The front cover of our guide robot has a window for a depth camera, and the window needs closing against dust, drips and fingers.

The cover is 3 mm ABS, bowed in plan, with an inside radius of 1,497 mm; it is straight in height. The window is 136 mm wide and 48 mm high, with R12 corners. From its centre, the camera's lenses lie at −47.5, −12 and +47.5 mm across, each within a 22 mm circle. The camera's body is 124 × 29 mm, and its front stands 8 mm behind the cover's inner face at the middle. Holes of 23 mm for two other sensors lie 105 mm to each side and must stay free.

Nothing may show outside. Bags will knock against it. 60 a year.

Knocks from bags rule out glass and brittle acrylic, so the pane is transparent polycarbonate, 2 mm thick. It goes behind the cover, where a bonded lap needs no visible screws.

The lap is 8 mm all round, which makes the pane 152 × 64 mm. Its ends stay about 17 mm away from the neighbouring sensor holes. The lenses look through the free window, well inside the bonded border.

A flat pane would stand off the bowed cover: over 152 mm the bow is about 2 mm deep, too much for a thin glue line. So the blank is routed and formed warm to an outside radius just under the cover's inside, which leaves 0.1 mm for adhesive. It needs only one curvature, so a simple buck will do. Behind it about 6 mm remain to the camera at the middle, and a little less at its ends.

The model, in FreeCAD:

```python
"""Sensor pane. It looks to -y; x = 0 and z = 0 are the window's centre, and y = 0 lies 335 mm behind the cover's outer face at the middle."""

import math
import FreeCAD as App
import Part
from FreeCAD import Vector

LENGTH = 670
BOW = 1500
COVER_T = 3
THIN = 2

BOND = 0.1
WINDOW = (136, 48, 12)

LUG_INSET = COVER_T + BOND

half, inset = WINDOW[0] / 2 + 8, LUG_INSET
angle = math.asin((half - 4) / BOW)
nose_y = BOW - LENGTH / 2 - (BOW - inset) / math.cos(angle)
rise = half * math.tan(angle)
bottom = -WINDOW[1] / 2 - 8
height = WINDOW[1] + 16


def on_bow(radius, a):
    """A point on the bow, at the angle a from its middle."""
    return Vector(radius * math.sin(a), BOW - LENGTH / 2 - radius * math.cos(a), bottom)


def side(radius, x, y):
    """One side of the section: an arc that runs out into a straight line at each end."""
    left, middle, right = [on_bow(radius, a) for a in (-angle, 0, angle)]
    return [
        Part.LineSegment(Vector(-x, y, bottom), left).toShape(),
        Part.Arc(left, middle, right).toShape(),
        Part.LineSegment(right, Vector(x, y, bottom)).toShape(),
    ]


near_x, near_y = half, nose_y + rise
far_x, far_y = half - THIN * math.sin(angle), nose_y + rise + THIN * math.cos(angle)

near = side(BOW - inset, near_x, near_y)
far = side(BOW - inset - THIN, far_x, far_y)
left_end, right_end = [
    Part.LineSegment(Vector(s * near_x, near_y, bottom), Vector(s * far_x, far_y, bottom)).toShape()
    for s in (-1, 1)
]

section = Part.Face(Part.Wire([*near, right_end, *reversed(far), left_end]))
pane = section.extrude(Vector(0, 0, height))

result = pane
Part.show(result)
```
